The wearer's shoe stands on this plate, strapped down. Every step puts 1,000 N on it and, as the wearer rolls on to the toe, 100 N·m about the ankle, for two million steps.

Datum: the plate's underside, its long midline, and the ankle axis across it.

- A bracket under the plate carries everything. It has M4 threads 10 mm either side of the midline at 24 fore and aft, and 42 outboard at 24, 37 and 50 fore and aft. It rises beside the plate, 58.5 from the midline. From 27 above the datum, within 40 fore and aft, it reaches in over the plate to 47 from the midline, with a 6.2 radius in the corner below.
- Two foot straps fix with M4 screws, 18 above the datum, 64 and 128 ahead of the ankle. A heel cup does so 52 behind. All span 116 mm.
- A rubber tread goes underneath.

Left and right feet together take 200 a year, and I'd like one part for both.

Bending decides this part. A flat 4 mm plate 116 wide has a section modulus of 309 mm³, so 100 N·m would give 320 MPa, above yield. Folding both long edges up to 20 mm raises the modulus to about 845 mm³ and brings the stress to about 120 MPa, holes apart. The flanges run from the heel to where the toe narrows. Lobes on them take the straps and heel cup in tapped holes.

I use 5052-H32 because it folds well. The inside radius of 4 mm, one thickness, is tight for it, so a trial fold comes first. The outline is cut by laser, the edges are folded, and the holes are drilled afterwards so that the folds don't shift them.

All holes lie symmetrically about the midline, so one plate serves both feet. The six that the bracket doesn't use hold the tread, with two more near the toe. Screw heads are countersunk under the shoe. The row of bracket screws beside the fold is the place to watch in fatigue testing.

The part in CadQuery (millimetres):

```python
"""Sole plate. Both edges are folded up from the heel to the toe, on which the foot rolls off, to carry the ankle's moment."""

import math
import cadquery as cq

ANKLE_Z = 93
TREAD_T = 10
SOLE_T = 4
SOLE_W = 106
HEEL_Y = 82
TOE_Y = -196
WING_SCREWS = [(42, way * y) for way in (-1, 1) for y in (24, 37, 50)]
SOLE_SCREWS = [(x, y) for x in (-10, 10) for y in (-24, 24)] + WING_SCREWS
TREAD_SCREWS = [(-28, -162), (28, -162), *((-x, y) for x, y in WING_SCREWS)]  # the last six holes take the bracket's screws on the other foot
FLANGE_H = 20
TAPER_Y = TOE_Y + 30
NOSE_H = 16
TAB_X = SOLE_W / 2 - 3 + 2 * SOLE_T
TAB_Y = (-64, -128)
TAB_W = 20
TAB_Z = -65
HEEL_TAB = 52
CLEAR = {3: 3.4, 4: 4.5, 5: 5.5, 6: 6.6, 8: 9}
SOLE_Z = TREAD_T - ANKLE_Z


def sole():
    half = SOLE_W / 2 - 4
    return (
        cq.Workplane("XY")
        .polyline([(half, HEEL_Y), (-half, HEEL_Y), (-half, TAPER_Y), (-half + 22, TOE_Y), (half - 22, TOE_Y), (half, TAPER_Y)])
        .close()
        .extrude(SOLE_T)
        .edges("|Z").edges(">Y").fillet(16)
        .edges("|Z").filter(lambda e: e.Center().y < 0).fillet(14)
    )


def sole_flange():
    """The outline of a flange, with lobes for the straps and the heel cup: X is the sole's Y, and Y its height."""
    height = TAB_Z - SOLE_Z
    r = TAB_W / 2
    reach = math.sqrt(r**2 - (FLANGE_H - height) ** 2)  # half a lobe's width at the flange's top
    front, back = TAB_Y[1], TAB_Y[0]
    return (
        cq.Workplane("YZ")
        .moveTo(TAPER_Y, 0)
        .lineTo(HEEL_TAB + r, 0)
        .lineTo(HEEL_TAB + r, height)
        .threePointArc((HEEL_TAB, height + r), (HEEL_TAB - reach, FLANGE_H))
        .lineTo(back + reach, FLANGE_H)
        .threePointArc((back, height + r), (back - reach, FLANGE_H))
        .lineTo(front + reach, FLANGE_H)
        .threePointArc((front, height + r), (front - r, height))
        .lineTo(front - r, NOSE_H)
        .lineTo(TAPER_Y + 5, NOSE_H)
        .radiusArc((TAPER_Y, NOSE_H - 5), -5)
        .close()
    )


def channel(half, z, r):
    """A block from the toe to the heel, with its lower edges rounded."""
    return (
        cq.Workplane("XY", origin=(0, TOE_Y, z))
        .box(2 * half, HEEL_Y - TOE_Y, ANKLE_Z, centered=(True, False, False))
        .edges("|Y").edges("<Z").fillet(r)
    )


plate = (
    channel(TAB_X, 0, 2 * SOLE_T)
    .cut(channel(TAB_X - SOLE_T, SOLE_T, SOLE_T))
    .intersect(sole_flange().extrude(TAB_X, both=True))
    .union(sole())
)

tab_holes = (
    cq.Workplane("YZ")
    .pushPoints([(y, TAB_Z - SOLE_Z) for y in (*TAB_Y, HEEL_TAB)])
    .circle(4 / 2)
    .extrude(TAB_X + 1, both=True)
)
plate = plate.cut(tab_holes)

# For ISO 10642 screws.
plate = (
    plate.copyWorkplane(cq.Workplane("XY", origin=(0, 0, SOLE_T)))
    .pushPoints(SOLE_SCREWS + TREAD_SCREWS)
    .cskHole(CLEAR[4], 2 * 1.12 * 4, 90)
)

result = plate
```
